The arm of a desktop robot pivots on this pin, which teachers must be able to remove with a 5 mm screwdriver and use again. Measured leftward from the right plate's outer face, the plates have reamed Ø8 holes at 0 to 8 mm and 24 to 32 mm, and the arm lies between them from 8.3 to 23.7. The arm grips the pin in a ribbed Ø8 bore, Ø7.72 between the ribs, and a sprung barb in it, 3 mm wide, lies between 15.1 and 17.1 mm and comes to 3.3 mm from the axis, with its square side to the left. A knock on the gripper loads each plate with 79 N. Plan for 200 a year, used indoors.

It must turn in the plates, stay fast in the arm and still come out. The shank is Ø7.8, which leaves 0.2 mm in the reamed holes and gives the arm's ribs a bite of 0.04 mm a side, and 32.4 mm long. A Ø10.5 head, 1 mm thick, stops it on the right plate.

A notch 0.8 mm deep runs from 14.8 to 17.4 mm. The barb snaps into it with 0.2 mm to spare, and its square side keeps the pin from backing out. A quarter turn brings the full round under the barb and lifts it, and the pin can be pushed out. The head's slot for that is 5.2 mm long, 1.2 wide and 2.4 deep.

The 79 N acts 4.3 mm from the arm's face: 0.34 N m, or 7 MPa in the shank. That is well below the 25 MPa or so that PLA bears across its layers, so the pin can be printed solid, standing on its head, which keeps it round.

The model, in FreeCAD:

```python
"""Shoulder pin. Tight in the upper arm, whose tongue keeps it in; turns in the yoke's plates."""

import FreeCAD as App
import Part
from FreeCAD import Vector

RUN = 0.3  # between printed faces that slide
PASS = 0.6  # between pieces that pass without touching
SEAT = 0.2  # between the notch's floor and the barb's tip
JOURNAL = 0.2  # on the diameter, in a drilled or reamed bore
LEAD_IN = 0.4
PLATE_T = 8
GAP_LEFT, GAP_RIGHT = -6, 10
PIN_HOLE, PIN_HEAD_D, PIN_HEAD_T = 8, 10.5, 1
PIN_D = PIN_HOLE - JOURNAL
SHOULDER_PIN_L = GAP_RIGHT - GAP_LEFT + 2 * PLATE_T + LEAD_IN
BARB = 0.6
BARB_LAND = 1.1
NOTCH_DEPTH, NOTCH_L = BARB + SEAT, BARB_LAND + BARB + RUN + PASS
PIN_SLOT = (1.2, 5.2, 2.4)  # for a screwdriver with a 5 mm blade
ARM_LEFT, ARM_RIGHT = GAP_LEFT + RUN, GAP_RIGHT - RUN
ARM_MID = (ARM_LEFT + ARM_RIGHT) / 2


def headed_pin(length):
    head = Part.makeCylinder(PIN_HEAD_D / 2, PIN_HEAD_T, Vector(0, 0, -PIN_HEAD_T))
    shank = Part.makeCylinder(PIN_D / 2, length)
    pin = head.fuse(shank).removeSplitter()
    circles = [e for e in pin.Edges if isinstance(e.Curve, Part.Circle)]
    ends = sorted(circles, key=lambda e: e.CenterOfMass.z)
    return pin.makeChamfer(LEAD_IN, [ends[0], ends[-1]])


pin = headed_pin(SHOULDER_PIN_L)

# Notch for the tongue's barb and slot in the head
notch_top = GAP_RIGHT + PLATE_T - ARM_MID + BARB_LAND + RUN
notch = Part.makeBox(
    PIN_D, PIN_D, NOTCH_L,
    Vector(NOTCH_DEPTH - PIN_D / 2 - PIN_D, -PIN_D / 2, notch_top - NOTCH_L),
)
slot = Part.makeBox(*PIN_SLOT, Vector(-PIN_SLOT[0] / 2, -PIN_SLOT[1] / 2, -PIN_HEAD_T))

result = pin.cut(notch).cut(slot)
Part.show(result)
```
